Two stereo cameras look sideways from a field robot's lid. Each is held at one end, on an upright M6 stud, and is aimed by hand before a knurled nut clamps it. Two holders a year.

Datum: the stud's axis and the camera's mid-height; x points away from the camera, y the way it looks.
- Camera: 175 mm long, 30 high, 33 deep, 160 g. Its near end is at x = -5 and its back at y = 12.
- Two M3 threads in its back, at x = -18, 8 mm above and below mid-height.
- The lead leaves the near end at y = 28.5; its plug needs a 14 mm hole.
- The stud leaves at most 40 mm of height for the holder.
- Bumps of about 5 g.

The holder has to stand on a stud, wrap the camera's end and let a plug through. Milled, that means several set-ups for two pieces. Printed in nylon powder it is one step, with no tooling.

It is 36 mm high, within the stud's 40, and the 6.6 mm hole runs right through, so the nut clamps the full height. A pocket 30.4 mm high takes the camera with 0.2 mm of play above and below, and overlaps its end by 9 mm. The 14 mm hole leads straight out of the pocket.

A 4 mm tongue behind the camera takes the two screws. In a 5 g sideways jolt the camera pulls 0.16 × 9.81 × 5 = 7.8 N, 82 mm from the tongue's root. That is 0.65 N m on a section modulus of 96 mm³, or 7 MPa, well within PA12's strength even before the pocket helps.

CAD program (FreeCAD, mm):

```python
"""Stereo holder."""

import math
import FreeCAD as App
import Part
from FreeCAD import Vector

X, Y, Z = Vector(1, 0, 0), Vector(0, 1, 0), Vector(0, 0, 1)
CLEAR = {3: 3.4, 4: 4.5, 5: 5.5, 6: 6.6}  # ISO 273
STEREO_HOLDER = 36
STEREO_SCREWS = [(-18, 8), (-18, -8)]


def outline(corners, z=0):
    """A face through the corners; a third number rounds that corner."""
    points, runs = [Vector(c[0], c[1], z) for c in corners], []
    for k, (corner, p) in enumerate(zip(corners, points)):
        size = corner[2] if len(corner) > 2 else 0
        if not size:
            runs.append([p])
            continue
        a = (points[k - 1] - p).normalize()
        b = (points[(k + 1) % len(points)] - p).normalize()
        half = a.getAngle(b) / 2
        back = size / math.tan(half)
        middle = (a + b).normalize() * (size / math.sin(half) - size)
        runs.append([p + a * back, p + middle, p + b * back])
    edges = []
    for run, following in zip(runs, runs[1:] + runs[:1]):
        if len(run) > 1:
            edges.append(Part.Arc(*run).toShape())
        if (following[0] - run[-1]).Length > 1e-6:
            edges.append(Part.LineSegment(run[-1], following[0]).toShape())
    return Part.Face(Part.Wire(edges))


def hole(d, depth, point, way):
    """A hole that goes in at the point, against way."""
    return Part.makeCylinder(d / 2, depth, point, way * -1)


def block(x0, x1, y0, y1, z0, z1):
    return Part.makeBox(x1 - x0, y1 - y0, z1 - z0, Vector(x0, y0, z0))


half = STEREO_HOLDER / 2
holder = outline([(-24, 8), (-10, 8), (-10, -10, 8), (10, -10, 8), (24, 12, 4), (24, 45, 4), (-14, 45), (-14, 12), (-24, 12)], -half).extrude(Z * STEREO_HOLDER)
holder = holder.cut(block(-30, -4.8, 12, 46, -15.2, 15.2))
holder = holder.cut(hole(CLEAR[6], STEREO_HOLDER, Vector(0, 0, half), Z))
holder = holder.cut(hole(14, 30, Vector(24, 28.5, 0), X))  # the lead's plug passes
for x, z in STEREO_SCREWS:
    holder = holder.cut(hole(CLEAR[3], 4, Vector(x, 12, z), Y))

result = holder.removeSplitter()
Part.show(result)
```
